This hub takes the drive from a servo motor's shaft to the first sun gear of a gearbox, at 2,100 rpm and up to 7.2 Nm, without play. From its motor end at 0, the 19 k6 shaft enters by 36.5 mm. A clamp ring, 23.05 mm in bore and 13 mm wide, sits from 0.5 to 13.5 and carries a 3 mm radial pin at 7 that must keep it from turning. A 25 × 47 × 12 bearing lies from 18.5 to 30.5 with a circlip behind it, and a lip seal for a 24 mm shaft runs from 34 to 40. The sun's shank, 12.04 mm in diameter and 9.5 mm long, is pressed in up to the far end at 47. Grease lies beyond the seal, and the motor must come off in service. Make 3,000 a year.

Everything here turns about one axis, so the hub is turned from 42CrMo4, and the seats for bearing, seal and sun are ground.

The clamped sleeve is 23 mm outside and bored to 19.02, a 2 mm wall. A 1.5 mm slit right across it, 13 mm deep, makes two thin halves that close on the shaft with little of the screw's force. A 3.3 mm hole takes the ring's pin loosely, so it locates without hindering the clamp.

A 30 mm collar gives the bearing its shoulder. The seal's track is 24 mm, under the bearing's 25, so the bearing slides over it without scratching the ground surface. At 2,100 rpm the lip rubs at 2.6 m/s, which calls for a track of at least 45 HRC, and quenched and tempered 42CrMo4 has only about 30. On that the lip would wear a groove and let grease through, so the track is induction-hardened to 50 to 55 HRC from 34 to 41, clear of the circlip's groove, and then ground. The hard layer is 0.5 to 1 mm deep after grinding, because the wall over the motor's bore is only 2.5 mm there and its inner 1.5 mm should stay tough. The heat can distort the hub, so both bores are finished after it.

The large bore stops at 37.5, which leaves solid metal between the motor space and the grease once the sun is in. The sun's 12 mm bore gives a 0.04 mm press that holds about 45 Nm, six times the peak.

CAD program (build123d, mm):

```python
"""Clamp hub. The seal's track lies under the bearing's bore, so the bearing passes it without touching."""

from build123d import *

EDGE = 0.3  # usual break of a turned edge
LEAD_IN = 0.6  # chamfer of a seat or spigot
BEARING_FIT = 0.01  # k5 seat over a bearing's bore
SPIGOT_PLAY = 0.02  # play of the bore on the motor shaft
B6005 = (25, 47, 12)
CLIP_25 = (25, 23.9, 1.2, 3, 4.2)
CLIP_PLAY = 0.1
INPUT_SEAL = (24, 35, 6)  # its track is induction-hardened to 50 to 55 HRC, then ground
RELIEF_WIDTH, RELIEF_DEPTH = 1.3, 0.2  # beside ground shoulders
FRAME = 80
MOTOR_SHAFT = 19
MOTOR_SHAFT_LENGTH = 40
SUN_SHANK = 12
X_HUB, X_HUB_COLLAR, X_HUB_BEARING, X_HUB_TRACK, X_HUB_NOSE, X_HUB_END = 3.5, 17, 22, 37, 46.5, 50.5
HUB_SLEEVE, HUB_COLLAR, HUB_NOSE, HUB_SLIT, HUB_SLIT_LENGTH = 23, 30, 18, 1.5, 13
CLAMP_WIDTH = 13
CLAMP_PIN_HOLE = 3.3
X_CLAMP = X_HUB_COLLAR - CLAMP_WIDTH / 2


def rounded(corners, plane=Plane.XY):
    """A polygon of corners (x, y) or (x, y, radius)."""
    with BuildSketch() as sketch:
        with BuildLine():
            Polyline(*[c[:2] for c in corners], close=True)
        make_face()
        for radius in {c[2] for c in corners if len(c) > 2}:
            spots = [Vector(*c[:2]) for c in corners if c[2:] == (radius,)]
            fillet([v for v in sketch.vertices() if any((v.center() - s).length < 1e-6 for s in spots)], radius)
    face = sketch.face()
    return plane * (face if face.normal_at().Z > 0 else -face)


def lands(start, *steps):
    """The lands (diameter, from, to, chamfer) of a turned face, from steps (diameter, end) or (diameter, end, chamfer)."""
    starts = [start] + [step[1] for step in steps]
    return [(step[0], z, step[1], step[2] if len(step) > 2 else EDGE) for step, z in zip(steps, starts)]


def contour(face, side):
    """The points (radius, z) of an outer (side 1) or inner (side -1) turned face, its proud edges chamfered."""
    points = []
    for k, (d, z0, z1, size) in enumerate(face):
        for z, way, other in ((z0, 1, k - 1), (z1, -1, k + 1)):
            c = min(size, side * (d - face[other][0]) / 2) if 0 <= other < len(face) else size
            corner = [(d / 2 - side * c, z), (d / 2, z + way * c)][::way] if c > 0 and d else [(d / 2, z)]
            points += [p for p in corner if not points or abs(p[0] - points[-1][0]) + abs(p[1] - points[-1][1]) > 1e-6]
    return points


def turned(outside, inside=None, grooves=(), recesses=()):
    """The half section of a turned piece; grooves (outside) and recesses (inside) are (diameter, from, to)."""
    inside = inside or lands(outside[0][1], (0, outside[-1][2]))
    with BuildSketch() as sketch:
        add(rounded(contour(outside, 1) + contour(inside, -1)[::-1]))
        for d, z0, z1 in grooves:
            with Locations((d / 2, z0)):
                Rectangle(FRAME, z1 - z0, align=Align.MIN, mode=Mode.SUBTRACT)
        for d, z0, z1 in recesses:
            with Locations((0, z0)):
                Rectangle(d / 2, z1 - z0, align=Align.MIN, mode=Mode.SUBTRACT)
    return Plane.XZ * sketch.face()


def clip_groove(clip, z, way=1):
    """The groove of a circlip whose working face lies at z."""
    return clip[1], *sorted((z, z + way * (clip[2] + CLIP_PLAY)))


def relief(d, z, way):
    return d - 2 * RELIEF_DEPTH, *sorted((z, z + way * RELIEF_WIDTH))


HUB_FLOOR = MOTOR_SHAFT_LENGTH + 1
HUB_OUTSIDE = lands(0, (HUB_SLEEVE, X_HUB_COLLAR - X_HUB), (HUB_COLLAR, X_HUB_BEARING - X_HUB), (B6005[0] + BEARING_FIT, X_HUB_TRACK - X_HUB, LEAD_IN),
                    (INPUT_SEAL[0], X_HUB_NOSE - X_HUB, LEAD_IN), (HUB_NOSE, X_HUB_END - X_HUB))
HUB_INSIDE = lands(0, (MOTOR_SHAFT + SPIGOT_PLAY, HUB_FLOOR - X_HUB), (SUN_SHANK, X_HUB_END - X_HUB))
HUB_GROOVES = [relief(B6005[0], X_HUB_BEARING - X_HUB, 1), clip_groove(CLIP_25, X_HUB_BEARING + B6005[2] - X_HUB)]


def radial_hole(d, z):
    """From the axis out along +Y."""
    with BuildSketch(Plane.XZ) as hole:
        with Locations((0, z)):
            Circle(d / 2)
    extrude(hole.sketch, -FRAME, mode=Mode.SUBTRACT)


with BuildPart() as hub:
    revolve(turned(HUB_OUTSIDE, HUB_INSIDE, HUB_GROOVES), Axis.Z)
    Box(FRAME, HUB_SLIT, 2 * HUB_SLIT_LENGTH, mode=Mode.SUBTRACT)
    radial_hole(CLAMP_PIN_HOLE, X_CLAMP - X_HUB)

result = hub.part
```
